This housing holds the stator of a 1.5 kW pump motor, joins it to the pump, and sheds its heat to air blown along the outside.

Heights are from the pump's motor face, on which the housing stands.

- Pump: register bore 120 mm, 4 mm deep; four M6 screws on 132 mm, at 45°. The motor breathes through a notch in the register's wall, 12 mm wide and as deep as the register. For IP54 a 1 mm wire must not get in there.
- Stator core: 112.16 mm outside, from 31 to 121 mm, reacting 4.2 N m.
- End shield: face at 171 mm, spigot 112 mm, four M4 screws on 129 mm, at 45°.
- Terminal box: 80 mm square on one side, centred at 43 mm, its seat 62.8 mm from the axis; four M4 screws at ±23.5 mm along the shaft and ±32 mm across. Two more M4 screws hold its terminal board, at (+7, −32) and (−8, +32) mm in the same directions. Leads pass at 14.5 mm height. An earth point is needed inside the box.
- A fan cover laps the top 9 mm. Inside, the middle of each of its four sides is 69.5 mm from the axis, and the sides are bowed to a 208 mm radius.
- Heat: about 300 W, barrel up to 90 °C, air 40 °C.
- 10,000 a year.

Thin fins, good conduction and 10,000 a year point to die-cast aluminium. The barrel is 120 mm outside, which leaves a 4 mm wall round the stator.

Each of the four sides has seven parallel fins, so one slide can pull straight off them. They stand 11.5 mm apart, 1.5 mm thick at the tip with 1.5° of draft, and reach at most 68.5 mm from the axis, measured square to the side. The outer fins are shorter, to follow the bow of the fan cover. On the terminal side they start above the box.

The 112 mm bore is 0.16 mm smaller than the core, and the housing is shrunk on hot. At 90 °C aluminium has outgrown steel by 9 × 10⁻⁶ × 70 × 112 = 0.07 mm, so 0.09 mm of grip remains. A 1 mm step at 121 mm stops the core.

The box rests on screw bosses that stand 0.8 mm proud of the pad, which sets the gasket's squeeze. A raised post comes up through the box floor for the earth screw.

The part in FreeCAD (millimetres):

```python
"""Motor housing.

The origin is on the pump's motor face, with Z toward the fan. STOOL_TOP, HOUSING_TOP, SIDE_FIN_KNEE,
PAD_ZS, SIDE_PAD_Z, CORE_Z and BOX_Z count from the pump's tank flange, 25 mm lower.
"""

import FreeCAD as App
import Part
from FreeCAD import Vector
import math

STOOL_TOP = 25
REGISTER_D = 120
REGISTER_H = 4
MOTOR_PCD = 132
VENT_SLIT = 0.7  # under the motor's spigot, behind the notch; it stops the 1 mm wire of IP54
FOOT_SPIGOT = REGISTER_H - VENT_SLIT
BARREL_D, FOOT_D, FOOT_T, HOUSING_TOP = 120, 140, 7, 196
FIN_PITCH, FIN_TIPS, FIN_T, DIE_DRAFT = 11.5, (68.5, 68, 66, 61), 1.5, 1.5
SIDE_FIN_TIP, SIDE_FIN_KNEE = 66, 135
PAD_ZS, PAD_Y, PAD_X, PAD_W, PAD_HOLE, PAD_DEPTH = (79, 126), 29, -60, 9, 4.2, 4
SIDE_PAD_Y, SIDE_PAD_Z = 65, 64
STATOR_D = 112
CORE_Z = 56
CORE_L = 90
SHIELD_PCD = 129
EAR_T = 7
BOX_X = 62
BOX_Z = 68
BOX_W = 80
BOX_R = 5
GASKET_T = 0.8
BOSS_Y = 32
PAD_THREAD = 7
BOX_SCREWS = [(x, y) for x in (-23.5, 23.5) for y in (-BOSS_Y, BOSS_Y)]
BOARD_SCREWS, EARTH, EARTH_H = [(7, -BOSS_Y), (-8, BOSS_Y)], (-4, -BOSS_Y), 5
LEAD_X, LEAD_L, LEAD_W = -28.5, 12, 24
M6_CLEAR = 6.6
X, Y, Z = Vector(1, 0, 0), Vector(0, 1, 0), Vector(0, 0, 1)


def slope(angle):
    return math.tan(math.radians(angle))


def polar(radius, angle):
    return radius * math.cos(math.radians(angle)), radius * math.sin(math.radians(angle))


def plane(origin, x_dir, z_dir):
    """Placement that takes the XY plane to origin, with the given x and normal."""
    return App.Placement(origin, App.Rotation(x_dir, z_dir.cross(x_dir), z_dir, "ZXY"))


def offset(placement, distance):
    return placement * App.Placement(Vector(0, 0, distance), App.Rotation())


def placed(shape, placement):
    return shape.transformed(placement.toMatrix())


def outline(points):
    """A face through corners (u, v) or (u, v, radius)."""
    spots = [Vector(p[0], p[1], 0) for p in points]
    count = len(points)
    stops = []
    for i, corner in enumerate(spots):
        if len(points[i]) == 2:
            stops.append([corner])
            continue
        radius = points[i][2]
        before = (spots[i - 1] - corner).normalize()
        after = (spots[(i + 1) % count] - corner).normalize()
        half = before.getAngle(after) / 2
        reach = radius / math.tan(half)
        middle = corner + (before + after).normalize() * (radius / math.sin(half) - radius)
        stops.append([corner + before * reach, middle, corner + after * reach])
    edges = []
    for i, stop in enumerate(stops):
        if len(stop) == 3:
            edges.append(Part.Arc(*stop).toShape())
        edges.append(Part.LineSegment(stop[-1], stops[(i + 1) % count][0]).toShape())
    return Part.Face(Part.Wire(edges))


def revolved(points):
    """Revolves the half section (r, z) about Z."""
    return outline(points).rotated(Vector(), X, 90).revolve(Vector(), Z, 360)


def tapered(length, width, amount, taper, radius=None):
    """A rectangular block from z = 0 to amount; a positive taper narrows it on the way."""
    grow = -abs(amount) * slope(taper)
    sections = []
    for z, more in ((0, 0), (amount, grow)):
        u, v = length / 2 + more, width / 2 + more
        points = [(-u, -v), (u, -v), (u, v), (-u, v)]
        if radius is not None:
            points = [(*p, radius + more) for p in points]
        sections.append(outline(points).OuterWire.translated(Vector(0, 0, z)))
    return Part.makeLoft(sections, True, True)


def rod(d, z0, z1, at=((0, 0),), placement=App.Placement()):
    """Cylinders from z0 up to z1."""
    return [placed(Part.makeCylinder(d / 2, z1 - z0, Vector(x, y, z0)), placement) for x, y in at]


def corners(circle):
    return [polar(circle / 2, 45 + 90 * k) for k in range(4)]


def at_corners(shape):
    return [shape.rotated(Vector(), Z, 45 + 90 * k) for k in range(4)]


HOUSING_L = HOUSING_TOP - STOOL_TOP
STATOR_STOP = CORE_Z + CORE_L - STOOL_TOP
PAD = plane(Vector(BOX_X, 0, BOX_Z - STOOL_TOP), Z, X)
BOX_SEAT = offset(PAD, GASKET_T)
SIDE_PAD = plane(Vector(-FIN_PITCH / 2, SIDE_PAD_Y, SIDE_PAD_Z - STOOL_TOP), X, -Y)
FOOT_PAD = plane(Vector(PAD_X, 0, 0), Y, X)
FOOT_PADS = [(y, z - STOOL_TOP) for y in (-PAD_Y, PAD_Y) for z in PAD_ZS]


def fin(tip, low):
    """One fin along +Y, drafted for its die slide; it runs low as far as the knee, then rises to tip."""
    root, knee = BARREL_D / 3, SIDE_FIN_KNEE - STOOL_TOP
    foot = FIN_T / 2 + (tip - root) * slope(DIE_DRAFT)
    edge = [(low, FOOT_T - 2), (low, knee), (tip, HOUSING_L - 3), (root, HOUSING_L - 1)]
    blade = outline([(-foot, root), (foot, root), (FIN_T / 2, tip), (-FIN_T / 2, tip)]).extrude(Vector(0, 0, HOUSING_L))
    side = placed(outline([(root, FOOT_T - 2), *edge]), plane(Vector(-3, 0, 0), Y, X)).extrude(Vector(6, 0, 0))
    return blade.common(side)


def shield_ear():
    return outline([(BARREL_D / 2 - 3, -15), (SHIELD_PCD / 2 + 7, 0, 5), (BARREL_D / 2 - 3, 15)])


def housing_outside():
    barrel = BARREL_D / 2
    # hollow pad for the terminal box
    pad = tapered(BOX_W - 1, BOX_W - 1, -20, -DIE_DRAFT, BOX_R)
    pad = placed(pad.cut(tapered(BOX_W - 9, BOX_W - 9, -20, 3, BOX_R - 2)), PAD)
    # spigot, foot and barrel
    body = revolved([(0, -FOOT_SPIGOT), (REGISTER_D / 2 - 0.53, -FOOT_SPIGOT), (REGISTER_D / 2 - 0.03, 0.5 - FOOT_SPIGOT), (REGISTER_D / 2 - 0.03, 0),
                     (FOOT_D / 2, 0), (FOOT_D / 2, FOOT_T - 1.5), (barrel, FOOT_T - 1, 0.9), (barrel, HOUSING_L), (0, HOUSING_L)])
    foot_ear = outline([(barrel - 3, -16), (MOTOR_PCD / 2 + 8, 0, 5.8), (barrel - 3, 16)]).extrude(Vector(0, 0, FOOT_T))
    body = body.multiFuse([pad, *at_corners(foot_ear)]).removeSplitter()
    body = body.cut(Part.makeBox(FOOT_D, 2 * FOOT_D, 2 * HOUSING_L, Vector(BOX_X, -FOOT_D, -HOUSING_L)))
    # the box seats on its screw bosses, which set the gasket's squeeze
    bosses = [placed(Part.makeCone(5, 4.2, 17, Vector(x, y, -17)), BOX_SEAT) for x, y in (*BOX_SCREWS, *BOARD_SCREWS, EARTH)]
    # the earth post stands through the box's floor, between board and wall, which keep its lug from turning
    bosses.append(placed(Part.makeCone(4.2, 4, EARTH_H, Vector(*EARTH, 0)), BOX_SEAT))
    body = body.multiFuse(bosses).removeSplitter()
    # lugs for the end shield's screws
    lug = shield_ear().translated(Vector(0, 0, HOUSING_L)).extrude(Vector(0, 0, -EAR_T))
    body = body.multiFuse(at_corners(lug)).removeSplitter()
    beyond_box = Part.makeBox(20, 100, 100, Vector(-10, 0, 0)).rotated(Vector(), X, 3)
    beyond_box = beyond_box.translated(Vector(0, 0, PAD.Base.z + BOX_W / 2 + 1))
    fins = []
    for k in range(1 - len(FIN_TIPS), len(FIN_TIPS)):
        tip = FIN_TIPS[abs(k)]
        plain, side = fin(tip, tip), fin(tip, min(tip, SIDE_FIN_TIP))
        for n, blade in enumerate((plain, side, plain, plain.common(beyond_box))):
            fins.append(blade.translated(Vector(k * FIN_PITCH, 0, 0)).rotated(Vector(), Z, 90 * n))
    body = body.multiFuse(fins).removeSplitter()
    # pads between the outer fins on the side opposite the terminal box
    block = tapered(FIN_PITCH - 1, PAD_W, 12, -DIE_DRAFT)
    pads = [placed(block.translated(Vector(y, z, 0)), FOOT_PAD) for y, z in FOOT_PADS]
    # and one beside the middle fin of the next side
    pads.append(placed(tapered(FIN_PITCH - 1, PAD_W, 8, -DIE_DRAFT), SIDE_PAD))
    return body.multiFuse(pads).removeSplitter()


def lead_window():
    window = tapered(LEAD_L, LEAD_W, -11, 3, 4)
    return placed(window.translated(Vector(LEAD_X, 0, 0)), offset(PAD, 1))


bore, seat = STATOR_D / 2, CORE_Z - STOOL_TOP
housing = housing_outside()
# stator seat with its stop, and the end shield's register
housing = housing.cut(revolved([
    (0, -FOOT_SPIGOT), (bore + 0.5, -FOOT_SPIGOT), (bore + 0.5, seat - 3), (bore, seat - 1), (bore, STATOR_STOP), (bore - 1, STATOR_STOP),
    (bore - 1, STATOR_STOP + 5), (bore, STATOR_STOP + 6), (bore, HOUSING_L), (0, HOUSING_L)]))
housing = housing.cut(lead_window())
earth_top = offset(BOX_SEAT, EARTH_H)
for holes in (
    rod(M6_CLEAR, 0, FOOT_T, corners(MOTOR_PCD)),
    rod(4, HOUSING_L - EAR_T, HOUSING_L, corners(SHIELD_PCD)),
    rod(4, -PAD_THREAD, 0, BOX_SCREWS + BOARD_SCREWS, BOX_SEAT),
    rod(3.3, -PAD_THREAD - 2, 0, BOX_SCREWS + BOARD_SCREWS, BOX_SEAT),
    rod(4, -PAD_THREAD - 1, 0, [EARTH], earth_top),
    rod(3.3, -PAD_THREAD - 3, 0, [EARTH], earth_top),
    rod(PAD_HOLE, 0, PAD_DEPTH, placement=SIDE_PAD),
    rod(PAD_HOLE, 0, PAD_DEPTH, FOOT_PADS, FOOT_PAD),
):
    housing = housing.cut(holes)

result = housing.removeSplitter()
Part.show(result)
```
